Where a flat three-core lead, 3.9 x 1.3 mm, leaves a servo's case, something must keep dust out and stop tugs and bends from reaching the solder joints. The opening is 5.2 x 2.6 mm with 0.6 mm corners, in a 1.3 mm wall, and is split by the case's seam, so the piece is laid in before the case closes; measured inward from the wall's outer face, the lead's solder holes are centred at 6.85 mm. Models are used outdoors, and 50,000 are needed a year.

A split opening lets the piece be wider on both sides of the wall than in it. It is moulded in TPE, soft enough to seal under squeeze, with a side core for the lead's slot.

The neck is 5.4 x 2.9 mm, so the closing case presses it by 0.2 and 0.3 mm onto the lead. Inside, a flange 7 mm wide and 0.9 mm thick catches behind the 5.2 mm opening by 0.9 mm each side and takes a tug. It ends 2.25 mm in from the wall's outer face, well short of the solder pads.

Outside, an 8 x 4.6 mm flange covers the opening's edge. From it a nose 3.7 mm long tapers from 6 x 3.3 to 5.2 x 2.6 mm. It gets more flexible toward its tip, so the lead bends over a length and not at the wall's edge.

CAD program (CadQuery, mm):

```python
"""Grommet. Origin on the case's outer face; the nose points to -X."""

import cadquery as cq

WALL = 1.3
CORE_D = 1.3
FLANGE, NOSE_ROOT, NOSE_TIP, FLANGE_T, NOSE_L = (8, 4.6), (6, 3.3), (5.2, 2.6), 1.1, 3.7
NECK = (5.4, 2.9)
INNER_FLANGE, INNER_FLANGE_T = (7, NECK[1]), 0.9


def rounded_rect(width, height, radius):
    return cq.Sketch().rect(width, height).vertices().fillet(radius)


neck_l = WALL + 0.05
flange = (
    cq.Workplane("YZ")
    .placeSketch(rounded_rect(*FLANGE, 0.9))
    .extrude(-FLANGE_T)
    .faces("<X")
    .edges()
    .fillet(0.4)
)
nose = (
    cq.Workplane("YZ", origin=(-FLANGE_T, 0, 0))
    .placeSketch(
        rounded_rect(*NOSE_ROOT, 0.6),
        rounded_rect(*NOSE_TIP, 0.6).moved(cq.Location(cq.Vector(0, 0, -NOSE_L))),
    )
    .loft(ruled=True)
)
neck = cq.Workplane("YZ").placeSketch(rounded_rect(*NECK, 0.6)).extrude(neck_l)
inner_flange = (
    cq.Workplane("YZ", origin=(neck_l, 0, 0))
    .placeSketch(rounded_rect(*INNER_FLANGE, 0.6))
    .extrude(INNER_FLANGE_T)
)
cores = cq.Workplane("YZ").slot2D(3 * CORE_D, CORE_D).extrude(2 * NOSE_L, both=True)

result = flange.union(nose).union(neck).union(inner_flange).cut(cores)
```
